- Housing of a self-sealing helium port, 28 bar, 6,000 a year.
- Datum: its back face, seated on a 25.4 mm shoulder; distances run forward.
- Behind: a 7/8-20 UNEF stub, 11.5 mm long, with a 20 × 1.5 mm O-ring in a groove from 1.2 to 3.2 mm (floor 20 mm).
- On the stub's end: a loose disc, 19.8 × 1.5 mm.
- Valve: 14 mm head with a 60° cone, nose at 31.5 mm when shut, travel 5 mm backward. It stops on metal between 11 and 11.5 mm diameter; its rubber seals at 13 mm.
- Hose: 1-20 UNEF nut needing 12 mm of thread, and an 11 mm opening.
- Front seal: flat ring 22.2 × 16.2 × 2 mm.
- Fitters hold it with a 1 1/8 in spanner.
- Room air outside; not painted.

The spanner sets the stock: 1 1/8 in hexagon bar of 11SMnPb30, which turns cleanly and is never welded. It is zinc plated against rust. Seat and bores are cut in one chucking, so that the valve meets its seat squarely.

The body is 32 mm long, which puts its front 0.5 mm ahead of the valve's nose, out of a flat cap's reach. The rear bore is 11.8 mm deep for an 11.5 mm stub, so only the shoulder seats. A 22.4 mm bore squeezes the O-ring by 20%, and a 20° lead-in lets it enter.

An 18 mm chamber leaves 2 mm round the valve's head, about 100 mm² for the gas. In front, a groove 22 mm across and 1.7 mm deep squeezes the flat ring by 15%. Its outer wall backs the ring against the gas.

The thinnest wall behind the hose's thread is 1.4 mm; 1.1 kN of end load gives about 10 MPa there.

The model, in build123d:

```python
"""Coupling body."""

from math import cos, radians, tan
from build123d import *

LEAD_ANGLE = 20  # at the O-ring's gland, from the axis
BODY_D = 25.4  # 1-20 UNEF
BODY_L = 32
HEX_AF = 28.575  # 1 1/8 in
HEX_L = 5
HEX_CHAMFER_ANGLE = 15
CHAMFER = 0.8
EDGE = 0.3
JOINT_D = 22.225  # 7/8-20 UNEF
JOINT_L = 11.5
JOINT_DEPTH = JOINT_L + 0.3  # the body seats on the adapter's shoulder only
RELIEF_W = 2
RELIEF_DEPTH = 0.15  # beyond the thread's root
GLAND_D = 22.4
GLAND_L = 3.4
GLAND_LEAD = 1.2  # its mouth is wider than the O-ring
GUIDE_SEAT_D = 20
GUIDE_LEAD = 0.5  # leads the guide from the thread's core into its seat
CHAMBER_D = 18
THROAT_D = 11
THROAT_L = 1.8
SEAT_ANGLE = 30  # from the axis
FACE_GROOVE_D = 22
FACE_GROOVE_BORE = 12.8
FACE_GROOVE_DEPTH = 1.7
GUIDE_T = 1.5
SPRING_Z = JOINT_L + GUIDE_T
CHAMBER_Z = SPRING_Z + 0.15  # end play of the guide


def seat_z(d):
    """Where the body's valve seat has the diameter d."""
    return BODY_L - THROAT_L - (d - THROAT_D) / 2 / tan(radians(SEAT_ANGLE))


def lead_in(length):
    """How far a lead-in of this length changes the radius."""
    return length * tan(radians(LEAD_ANGLE))


flats, barrel = HEX_AF / 2, BODY_D / 2
corner = flats / cos(radians(30)) + EDGE
drop = (corner - flats) * tan(radians(HEX_CHAMFER_ANGLE))
with BuildPart() as body:
    with BuildSketch():
        RegularPolygon(flats, 6, major_radius=False)
    extrude(amount=BODY_L)
    with BuildSketch(Plane.XZ):  # chamfered hexagon and barrel
        Polygon((0, 0), (flats, 0), (corner, drop), (corner, HEX_L - drop), (flats, HEX_L), (barrel, HEX_L),
                (barrel, BODY_L - CHAMFER), (barrel - CHAMFER, BODY_L), (0, BODY_L), align=None)
    revolve(mode=Mode.INTERSECT)
    with BuildSketch(Plane.XZ):  # gland, thread, guide seat, chamber, valve seat and throat
        Polygon((0, 0), (GLAND_D / 2 + lead_in(GLAND_LEAD), 0), (GLAND_D / 2, GLAND_LEAD), (GLAND_D / 2, GLAND_L),
                (JOINT_D / 2, GLAND_L), (JOINT_D / 2, JOINT_DEPTH), (GUIDE_SEAT_D / 2 + GUIDE_LEAD, JOINT_DEPTH),
                (GUIDE_SEAT_D / 2, JOINT_DEPTH + GUIDE_LEAD), (GUIDE_SEAT_D / 2, CHAMBER_Z),
                (CHAMBER_D / 2, CHAMBER_Z), (CHAMBER_D / 2, seat_z(CHAMBER_D)),
                (THROAT_D / 2, BODY_L - THROAT_L), (THROAT_D / 2, BODY_L), (0, BODY_L), align=None)
    revolve(mode=Mode.SUBTRACT)
    with BuildSketch(Plane.XY.offset(JOINT_DEPTH)):  # thread relief
        Circle(JOINT_D / 2 + RELIEF_DEPTH)
    extrude(amount=-RELIEF_W, mode=Mode.SUBTRACT)
    with BuildSketch(Plane.XY.offset(BODY_L)):  # gasket groove
        Circle(FACE_GROOVE_D / 2)
        Circle(FACE_GROOVE_BORE / 2, mode=Mode.SUBTRACT)
    extrude(amount=-FACE_GROOVE_DEPTH, mode=Mode.SUBTRACT)

result = body.part
```
